- Left door of a toy car, with mirror; it moves out on an arm.
- Datum, shut: x from the centre plane, y from the rear axle (− forward), z from the floor.
- Arm plate: outer face x = 34.2, with two 4.7 mm pockets down to x = 33.4, at (y, z) −101, 13.6 and −87.6, 19.4.
- The door keeps two 7 mm bar eyes down on the arm. Their tops are at (33.4, −97.2, 28.5) and (28.5, −88.5, 29.6), tilted 7°, rising rearward.
- Rear body's edge (y, z): −47.6, 36; −58.4, 15.5; −60.4, 12.4. Its flank is near x = 40.
- Sill pocket to locate the shut door: x 31.6 to 36.2 and y −65.4 to −60.1 at z = 15.4, narrowing to x 32.4 to 33.8 at z = 10.8. The sill's top slopes from z = 12 at y = −66 to z = 17 at y = −57.
- Wheel: 28 mm, centre y −124, z 15.5. Roof edge: inside x = 33. Hood's lower edge, above the door's front corner (y, z): −112.4, 29.4; −106, 33.6.
- Stay within x = 52. Load 5 N. 200,000 a year.

This is a painted-looking outside panel with many features behind it, so I mould it in coloured ABS as a shell of 1.5 mm.

The rear edge follows the body's at 1.1 mm along y, and the front edge stays about 3 mm or more from the wheel. The mirror grows out of the upper edge on a stalk 3.2 mm wide and ends at x = 47.

Two bosses of 4.6 mm enter the arm's pockets and take tapping screws from inside, so no screw shows in the panel. A third post, 2.4 mm across, rests on the arm's plate near its lower rear corner and stops the door from rocking about the line of the screws.

A shelf, 1.6 mm thick at the panel and 1.4 mm at its inner edge, tilted by the same 7°, lies 0.1 to 0.2 mm over the bar eyes. It keeps them on the arm without any clips, and two gussets above, 1.3 mm thick at the panel, stiffen it.

At the rear a tongue, 1.1 mm thick at its lower end, drops into the sill's funnel. It has about 0.2 mm a side at the bottom and so lines up the seam.

The model, in CadQuery:

```python
"""Left door."""

import math
import cadquery as cq

WALL = 1.5
DRAFT = 0.7
PILOT_D = 1.8
BOSS_D = 4.6
SHORT_SCREW = 6
SEAT_T = 1.3  # what a short screw clamps, so that two diameters of it engage
PLAY = 0.1
LEAD_IN = 0.3
DECK_AT, DECK_TILT = (-131, 19.5), 7
BAR_LENGTH = 36
BAR_HEIGHT = 4.8
BAR_SHUT = 16
DRIVE_PIVOT = (23.5, 0)
GUIDE_PIVOT = (18.6, 8.8)


def polar(centre, r, angle):
    return centre[0] + r * math.cos(math.radians(angle)), centre[1] + r * math.sin(math.radians(angle))


def rib(y0, y1, z0, z1, root, tip, draft=0.55):
    """A block from x = root inwards to x = tip; its sides lean in by the draft."""
    seat = cq.Workplane("ZY", origin=(root, (y0 + y1) / 2, (z0 + z1) / 2))
    return seat.rect(z1 - z0, y1 - y0).extrude(root - tip, taper=draft)


def post(at, d, start, end, draft=DRAFT):
    """A round boss along x, d across at its start and wider towards its end."""
    long = end - start
    root = d / 2 + long * math.tan(math.radians(draft))
    return cq.Workplane(obj=cq.Solid.makeCone(d / 2, root, long, cq.Vector(start, *at), cq.Vector(1, 0, 0)))


def pilot(at, mouth, floor):
    """The cored hole for a tapping screw."""
    r, deep = (PILOT_D + 0.05) / 2, floor - mouth
    rim = [(0, 0), (0, r + LEAD_IN), (LEAD_IN, r), (deep, r - deep * math.tan(math.radians(0.6))), (deep, 0)]
    return cq.Workplane("XY", origin=(mouth, *at)).polyline(rim).close().revolve(360, (0, 0), (1, 0))


def skin(rows, crowns, depth=0):
    """A panel's body, lofted along the car, depth under its surface. A row is y, the height on the centre line, and the (x, z) at which
    each crease crosses it; crowns say how far each strip between two creases bulges, as a share of its width."""
    sections = []
    for k, (y, top, *half) in enumerate(rows):
        fore, aft = rows[max(k - 1, 0)], rows[min(k + 1, len(rows) - 1)]
        line = lambda row: [cq.Vector(0, row[0], row[1]), *(cq.Vector(x, row[0], z) for x, z in row[2:])]
        points, runs = line(rows[k]), [b - a for a, b in zip(line(fore), line(aft))]
        handles = [cq.Vector(half[0][0] / 2, y, top)]
        handles += [(a + b) / 2 + cq.Vector(a.z - b.z, 0, b.x - a.x) * (2 * crown) for a, b, crown in zip(points[1:], points[2:], crowns)]

        def sunk(point, run, *ways):
            normals = [cq.Vector(-w.z, 0, w.x).normalized() for w in ways]
            sinks = [depth * math.hypot(1, n.dot(run) / run.y) for n in normals]
            m, n = normals[0], normals[-1]
            if m.dot(n) > 0.9:
                return point - (m + n) * ((sinks[0] + sinks[-1]) / 2 / (1 + m.dot(n)))
            return point - cq.Vector(sinks[0] * n.z - sinks[-1] * m.z, 0, sinks[-1] * m.x - sinks[0] * n.x) / (m.x * n.z - m.z * n.x)

        knots = [sunk(p, runs[i], *([p - handles[i - 1]] if i else []), *([handles[i] - p] if i < len(handles) else [])) for i, p in enumerate(points)]
        bends = [h + (knots[i] - points[i] + knots[i + 1] - points[i + 1]) / 2 for i, h in enumerate(handles)]
        flip = lambda p: cq.Vector(-p.x, p.y, p.z)
        edges = [cq.Edge.makeBezier([flip(knots[1]), cq.Vector(0, y, 2 * knots[0].z - knots[1].z), knots[1]])]
        edges += [cq.Edge.makeBezier([knots[i], bends[i], knots[i + 1]]) for i in range(1, len(bends))]
        edges += [cq.Edge.makeLine(knots[-1], flip(knots[-1]))]
        edges += [cq.Edge.makeBezier([flip(knots[i + 1]), flip(bends[i]), flip(knots[i])]) for i in range(len(bends) - 1, 0, -1)]
        sections.append(cq.Wire.assembleEdges(edges))
    return cq.Workplane(obj=cq.Solid.makeLoft(sections))


def from_deck(solid):
    return solid.rotate((0, 0, 0), (1, 0, 0), DECK_TILT).translate((0, *DECK_AT))


WRISTS_SHUT = [polar(pivot, BAR_LENGTH, 90 - BAR_SHUT) for pivot in (DRIVE_PIVOT, GUIDE_PIVOT)]
DOOR = [  # centre, two points over the door, shoulder, waist, scallop, sill, foot
    (-118, 42, (29, 41), (35.5, 37.3), (41.2, 31.6), (42.2, 24), (42.4, 15.4), (42.6, 11.3), (42.5, 3)),
    (-100, 43, (29, 42), (35.4, 38), (40.6, 31.9), (41.1, 24), (40.8, 15.2), (41.7, 11.3), (41.5, 3)),
    (-82, 45, (29, 44), (35.3, 39.8), (40, 33.3), (39.8, 24.4), (39.1, 15.2), (40.9, 11.3), (40.7, 3)),
    (-62, 47.4, (29, 46.4), (35.3, 42), (39.3, 35.1), (39, 25), (38.5, 15.6), (40.7, 11.5), (40.9, 3)),
    (-44, 49.4, (29, 48.4), (35.2, 43.9), (38.7, 36.4), (38.6, 26), (38.3, 16), (40.6, 12), (40.8, 3)),
]
DOOR_CROWNS = (0, 0.04, -0.01, 0, 0, 0)
JAMB = [(-48, 46), (-47.6, 36), (-58.4, 15.5), (-60.4, 12.4), (-61, 0)]  # the seam behind the door
DOOR_EDGE = [(-61.9, 7.6), (-103, 7.6), (-106, 11), (-106.8, 19), (-108.8, 25), (-111.7, 28.7), (-104.8, 33.2), (-102.5, 36), (-102.3, 37.6), (-86, 39.2), (-49, 43.2)]
DOOR_ROUNDS = [(-111.7, 28.7, 0.8), (-49, 43.2, 1)]  # y, z, radius
MIRROR = [(38.4, 1.2, 1.4, 41.6), (40.2, 2, 2.6, 41.5), (43.8, 1.8, 2.3, 41.1), (46, 1.3, 1.5, 40.7), (47, 0.6, 0.7, 40.5)]  # x, half depth, half height, z
MIRROR_Y, STALK_T, DOOR_TOP_X = -95, 3.2, 34.6
ARM_X, ARM_T = 32.7, 1.5  # the forearm's plate
DOOR_SCREWS, DOOR_SEAT = ((-101, 13.6), (-87.6, 19.4)), 32.1  # from inside, through the forearm
DOOR_REST = (-86, 12.6)  # a third post of the door, which bears on the forearm
DOOR_SEAM = 1.1
TONGUE, TONGUE_X = [(-60.8, 17.3), (-60.8, 10.9), (-62.9, 10.9), (-65.2, 15.7), (-65.2, 17.3)], 33.1  # drops into the sill as the door shuts
WRIST_T = 1.5

# the panel, cut to its outline
outline = (
    cq.Workplane("YZ", origin=(DOOR_TOP_X, 0, 0))
    .polyline([*DOOR_EDGE, *[(y - DOOR_SEAM, z) for y, z in JAMB[1:-1]]])
    .close()
    .extrude(50 - DOOR_TOP_X)
)
for y, z, r in DOOR_ROUNDS:
    outline = outline.edges(cq.selectors.NearestToPointSelector(((DOOR_TOP_X + 50) / 2, y, z))).fillet(r)
door = skin(DOOR, DOOR_CROWNS).cut(skin(DOOR, DOOR_CROWNS, WALL)).intersect(outline)

# the mirror on its stalk
stalk = (
    cq.Workplane("XZ", origin=(0, MIRROR_Y, 0))
    .polyline([(36.8, 35.8), (38, 35.2), (41.2, 39.9), (39.6, 40.6), (35, 38.1)])
    .close()
    .extrude(STALK_T / 2, both=True)
)
sections = [
    cq.Sketch().rect(2 * deep, 2 * high).vertices().fillet(0.7 * min(deep, high)).moved(cq.Location((0, z, x)))
    for x, deep, high, z in MIRROR
]
mirror = cq.Workplane("YZ", origin=(0, MIRROR_Y, 0)).placeSketch(*sections).loft(ruled=True)
door = door.union(stalk).union(mirror)

# the shelf for the wrists, with its gussets
(x, y), (u, v), high = *WRISTS_SHUT, BAR_HEIGHT + PLAY / 2
shelf = rib(y - 3.4, v + 3, high, high + WRIST_T + 0.2, 44, u - 1).intersect(
    cq.Workplane("XY")
    .polyline([(46, y - 3.8), (x - 1, y - 3), (u - 0.8, v - 1), (u - 0.8, v + 4), (46, v + 4)])
    .close()
    .extrude(12)
)
gussets = [
    rib(at - 0.7, at + 0.7, high + 0.5, 16, 44, u - 1).intersect(
        cq.Workplane("XZ").polyline([(reach, high + 1), (46, high + 1), (46, high + 10.5)]).close().extrude(-60)
    )
    for reach, at in ((x - 1.4, y - 1.4), (u + 0.6, v + 1.4))
]

# the screw bosses, the rest and the root of the tongue
bosses = [post(at, BOSS_D, DOOR_SEAT + SEAT_T, 45) for at in DOOR_SCREWS] + [post(DOOR_REST, 2.4, ARM_X + ARM_T, 45)]
grow = (45 - TONGUE_X) * math.tan(math.radians(0.55))
bosses.append(
    rib(TONGUE[-1][0] + 0.1 - grow, TONGUE[0][0] - 0.1 + grow, TONGUE[-2][1] - grow, TONGUE[0][1] - 0.1 + grow, 45, TONGUE_X)
)

core = skin(DOOR, DOOR_CROWNS, WALL / 2)
for solid in (*map(from_deck, (shelf, *gussets)), *bosses):
    door = door.union(solid.intersect(core))

# the tongue, thicker towards its top
foot, lean = TONGUE[1][1], math.tan(math.radians(1.5))
low, top = 0.55 - lean, 0.55 + (18 - foot) * lean
cheeks = (
    cq.Workplane("XZ", origin=(TONGUE_X, -60, 0))
    .polyline([(-low, foot - 1), (low, foot - 1), (top, 18), (-top, 18)])
    .close()
    .extrude(6)
)
tongue = cq.Workplane("YZ", origin=(TONGUE_X, 0, 0)).polyline(TONGUE).close().extrude(2, both=True).intersect(cheeks)
door = door.union(tongue)

for at in DOOR_SCREWS:
    door = door.cut(pilot(at, DOOR_SEAT + SEAT_T, DOOR_SEAT + SHORT_SCREW + 0.6))

result = door
```
